The small gear that drives a robot's forearm must be adjustable along its axis, to set its mesh, and must come out with its bearings undisturbed. Design the carrier for those bearings.

Datum: the elbow's machined face, outward positive. The elbow has a 44 mm bore, 14 mm deep. On its face lies a 12 mm plate with a bore of the same size and four M4 threads on 54 mm round it. Both bores must be kept in line. Two 12 × 37 × 12 angular-contact bearings sit side by side, the inner end of the pair at −7.5, with a 0.5 mm shim ring behind them and then a flat keeper plate 64 mm across. The gear's 18 mm shoulder passes the inner end. A shim of 0.3 to 0.7 mm on the plate sets the depth. The bearings see an estimated 2.4 kN at peak. 1,500 a year, in oil.

Everything here is round and concentric, so it is turned from 65 mm bar. C45 steel keeps a firm seat at a wall of only 3.5 mm between the bearings and the outside.

The 44 mm body is 22.5 mm long. It passes the plate and enters the elbow by 10 mm, so the same surface lines up both bores. A flange 64 mm across and 4.5 mm thick rests on the depth shim; changing that shim moves gear and bearings together.

Inside, a 37 mm seat 24.5 mm deep takes both bearings and their shim ring. A lip 2.5 mm thick, bored to 30 mm, stops the outer ring and clears the gear's shoulder. If the whole 2.4 kN pushed on it, the lip would see 2,400 / (π × 37 × 2.5) = 8 MPa in shear. Four 4.5 mm holes through the flange let the keeper's screws clamp the stack to the plate.

The part in build123d (millimetres):

```python
"""J4 pinion cartridge. Z = 0 is its inner end, at -10 from the elbow's face, and Z runs outward."""

import math
from collections import namedtuple
from build123d import *

def level(z, x=0, y=0):
    """A face with u = X and v = Y that looks up."""
    return Plane((x, y, z), (1, 0, 0), (0, 0, 1))


def side(y, x=0, z=0):
    """A face with u = X and v = Z that looks to the right."""
    return Plane((x, y, z), (1, 0, 0), (0, -1, 0))


def at_spot(face, spot):
    return Plane(face.from_local_coords(spot), face.x_dir, face.z_dir)


def on(face, way=1, turn=0):
    """The place of a piece that stands on a face."""
    return face.location * Rot(0, 0, turn) * Rot(90 - 90 * way, 0, 0)


def polar(radius, angle, centre=(0, 0)):
    return centre[0] + radius * math.cos(math.radians(angle)), centre[1] + radius * math.sin(math.radians(angle))


def bolt_circle(diameter, count, start=0):
    return [polar(diameter / 2, start + 360 * k / count) for k in range(count)]


Holes = namedtuple("Holes", "face way spots d depth kind pitch", defaults=[None])  # through, flat, ream, ream fully, tap, tap through
Spigot = namedtuple("Spigot", "face way steps cast")  # steps: (diameter, depth) from the end of a cast boss
Facing = namedtuple("Facing", "face way outline free", defaults=[True])  # free: nothing stands beside it
Pocket = namedtuple("Pocket", "face way outline depth")
Gear = namedtuple("Gear", "module teeth width bore hub", defaults=[()])
Hypoid = namedtuple("Hypoid", "head tip journal seat")
PITCH = {3: 0.5, 4: 0.7, 5: 0.8, 6: 1, 8: 1.25, 10: 1.5, 12: 1.75, 16: 2}
CLEARANCE = {3: 3.4, 4: 4.5, 5: 5.5, 6: 6.6, 8: 9, 10: 11, 12: 13.5, 16: 18}
CAP_HEAD = {3: (5.5, 2.5), 4: (7, 3), 5: (8.5, 4), 6: (10, 5), 8: (13, 6), 10: (16, 8), 12: (18, 10), 16: (24, 14)}  # ISO 4762: head, key


class Screws(namedtuple("Screws", "d length grip face way spots button", defaults=[False])):
    """A pattern of screws. Their thread begins at face, and their heads bear grip away from it."""

    def tapped(self, face=None, way=None, through=0):
        depth = through or math.ceil(self.length - self.grip + 1.5 * PITCH[self.d])
        return Holes(face or self.face, way or self.way, self.spots, self.d, depth, "tap through" if through else "tap")

    def clear(self, face=None, way=None):
        face, way = face or self.face, way or self.way
        return Holes(face.offset(way * self.grip), way, self.spots, CLEARANCE[self.d], self.grip, "through")

    def sunk(self, depth, face=None, way=None):
        face, way = face or self.face, way or self.way
        return Holes(face.offset(way * (self.grip + depth)), way, self.spots, math.floor(CAP_HEAD[self.d][0] + 1), depth, "flat")

    def cut(self):
        return [(*spot, CLEARANCE[self.d]) for spot in self.spots]

    def places(self):
        return [self.face.location * on(level(self.way * self.grip, *spot), self.way) for spot in self.spots]


ELBOW_OFFSET = 200
STOCK = 2.5  # on the cast faces that are machined
LEAD_IN = 0.5
TIGHT = 0.02  # off the body, so that it slides into its two bores; half of it off the bearings' seat, which grips them, M6
SHIM = 0.5  # as drawn; the fitter picks each from 0.3 to 0.7 in steps of 0.02: first those that set a mesh, then those that nip a bearing stack by 0.02
CENTRE = [(0, 0)]
SHAFT_BEARING = (12, 37, 12)
SHAFT_SEAT_D = SHAFT_BEARING[1] - TIGHT / 2
ABUTMENT, SHOULDER_BORE = 18, 30  # bear on a shaft bearing's inner and outer ring
J4_WHEEL = Gear(1.5, 54, 10, 9, hub=((ABUTMENT, 16.5),))
CASE_HALF = 60
J4_PINION_AT = (144, ELBOW_OFFSET - 26)
GEARBOX_PLATE = 12
J4_HYPOID = Hypoid(head=9, tip=24, journal=2 * SHAFT_BEARING[2], seat=J4_WHEEL.hub[0][1])
CARTRIDGE_D, CARTRIDGE_FLANGE, CARTRIDGE_NOSE, CARTRIDGE_LIP = 44, 64, 10, 2.5
CARTRIDGE_NECK, CARTRIDGE_LENGTH = CARTRIDGE_NOSE + GEARBOX_PLATE + SHIM, CARTRIDGE_LIP + J4_HYPOID.journal + SHIM
CARTRIDGE = ([(CARTRIDGE_D - 1, 0), (CARTRIDGE_D - TIGHT, LEAD_IN), (CARTRIDGE_D - TIGHT, CARTRIDGE_NECK), (CARTRIDGE_FLANGE, CARTRIDGE_NECK), (CARTRIDGE_FLANGE, CARTRIDGE_LENGTH)],
             [(SHOULDER_BORE, 0), (SHOULDER_BORE, CARTRIDGE_LIP), (SHAFT_SEAT_D, CARTRIDGE_LIP), (SHAFT_SEAT_D, CARTRIDGE_LENGTH - 0.3), (37.6, CARTRIDGE_LENGTH)])
KEEPER_THICKNESS = 3
CARTRIDGE_SCREWS = Screws(4, 16, SHIM + CARTRIDGE_LENGTH - CARTRIDGE_NECK + KEEPER_THICKNESS, side(-CASE_HALF - GEARBOX_PLATE, *J4_PINION_AT), 1, bolt_circle(54, 4), button=True)
CARTRIDGE_CUTS = [Holes(level(CARTRIDGE_LENGTH), 1, CARTRIDGE_SCREWS.spots, CLEARANCE[4], CARTRIDGE_LENGTH - CARTRIDGE_NECK, "through")]


def segments(outline):
    """The lines (start, end) and arcs (start, end, centre, counterclockwise) of an outline."""
    corners = []
    for k, corner in enumerate(outline):
        before, here, after = (Vector(*c[:2]) for c in (outline[k - 1], corner, outline[(k + 1) % len(outline)]))
        radius = corner[2] if len(corner) > 2 else 0
        back, ahead = (before - here).normalized(), (after - here).normalized()
        half = math.acos(max(-1, min(1, back.dot(ahead)))) / 2
        if radius > 0:
            run = radius / math.tan(half)
            corners.append((here + back * run, here + ahead * run, here + (back + ahead).normalized() * (radius / math.sin(half)), back.cross(ahead).Z < 0))
        else:
            corners.append((here, here))
    found = []
    for corner, following in zip(corners, corners[1:] + corners[:1]):
        found += [s for s in (corner, (corner[1], following[0])) if (s[1] - s[0]).length > 1e-6]
    return found


def inset(outline, by):
    """The outline drawn in all round."""
    if not isinstance(outline, list):
        return outline - 2 * by
    points = [Vector(*c[:2]) for c in outline]
    hand = math.copysign(1, sum(a.cross(b).Z for a, b in zip(points, points[1:] + points[:1])))
    drawn = []
    for k, corner in enumerate(outline):
        a, b = (points[k] - points[k - 1]).normalized(), (points[(k + 1) % len(points)] - points[k]).normalized()
        point = points[k] + Vector(-a.Y - b.Y, a.X + b.X) * (hand * by / (1 + a.dot(b)))
        radius = corner[2] if len(corner) > 2 else 0
        drawn.append((point.X, point.Y, radius and max(radius - by * math.copysign(1, hand * a.cross(b).Z), 0)))
    return drawn


def sketch(outline, face=Plane.XY):
    with BuildSketch(face) as drawn:
        if isinstance(outline, list):
            with BuildLine():
                for start, end, *arc in segments(outline):
                    if arc:
                        ThreePointArc(start, arc[0] + ((start + end) / 2 - arc[0]).normalized() * (start - arc[0]).length, end)
                    else:
                        Line(start, end)
            make_face()
        else:
            Circle(outline / 2)
    return drawn.sketch


def pad(outline, face, height, mode=Mode.ADD):
    extrude(sketch(outline, face), abs(height), dir=face.z_dir * math.copysign(1, height), mode=mode)


def turned(profile, face=Plane.XY, mode=Mode.ADD):
    section = Plane(face.origin, face.x_dir, -face.y_dir)
    revolve(sketch([(d / 2, z) for d, z in profile], section), Axis(face.origin, face.z_dir), mode=mode)


def drilled(holes):
    """The drill that opens these holes, and the depth of its full diameter."""
    pitch = holes.pitch or PITCH.get(holes.d)
    if holes.kind.startswith("tap"):
        return round(holes.d - pitch + 0.01, 1), holes.depth + 2 * pitch * (holes.kind == "tap")
    return (round(holes.d - 0.2, 1), holes.depth + (holes.kind == "ream")) if "ream" in holes.kind else (holes.d, holes.depth)


def cut_profile(cut):
    """What a round cut takes away, as (diameter, depth under its face)."""
    if isinstance(cut, Holes):
        drill, deep = drilled(cut)
        point = [(drill, cut.depth), (drill, deep), (0, deep + 0.3 * drill)] if cut.kind in ("tap", "ream", "ream fully") else [(0, cut.depth)]
        return [(0, 0), (cut.d, 0), (cut.d, cut.depth), *dict.fromkeys(point)]
    outside = isinstance(cut, Spigot)
    rim, top = cut.cast + 2 if outside else 0, 0
    profile = [(rim, 0)]
    for d, depth, *fit in cut.steps:
        profile += [(d + LEAD_IN * (-2 if outside else 2), top), (d, top + LEAD_IN)] if fit or outside else [(d, top)]
        profile.append((d, top := depth))
    return profile + [(rim, top)]


def machine(cuts):
    for cut in cuts:
        if isinstance(cut, Facing):
            pad(inset(cut.outline, -4 * cut.free), cut.face, cut.way * (STOCK + 2), Mode.SUBTRACT)
        elif isinstance(cut, Pocket):
            pad(cut.outline, cut.face, -cut.way * cut.depth, Mode.SUBTRACT)
        else:
            tool = make_round([(d, -cut.way * depth) for d, depth in cut_profile(cut)])
            add([at_spot(cut.face, spot).location * tool for spot in getattr(cut, "spots", CENTRE)], mode=Mode.SUBTRACT)


def make_round(profile, cuts=()):
    with BuildPart() as piece:
        turned(profile)
        machine(cuts)
    return piece.part


profiles = CARTRIDGE
cuts = CARTRIDGE_CUTS

outer, inner = profiles

result = make_round(outer + (inner[::-1] or [(0, outer[-1][1]), (0, outer[0][1])]), cuts)
```
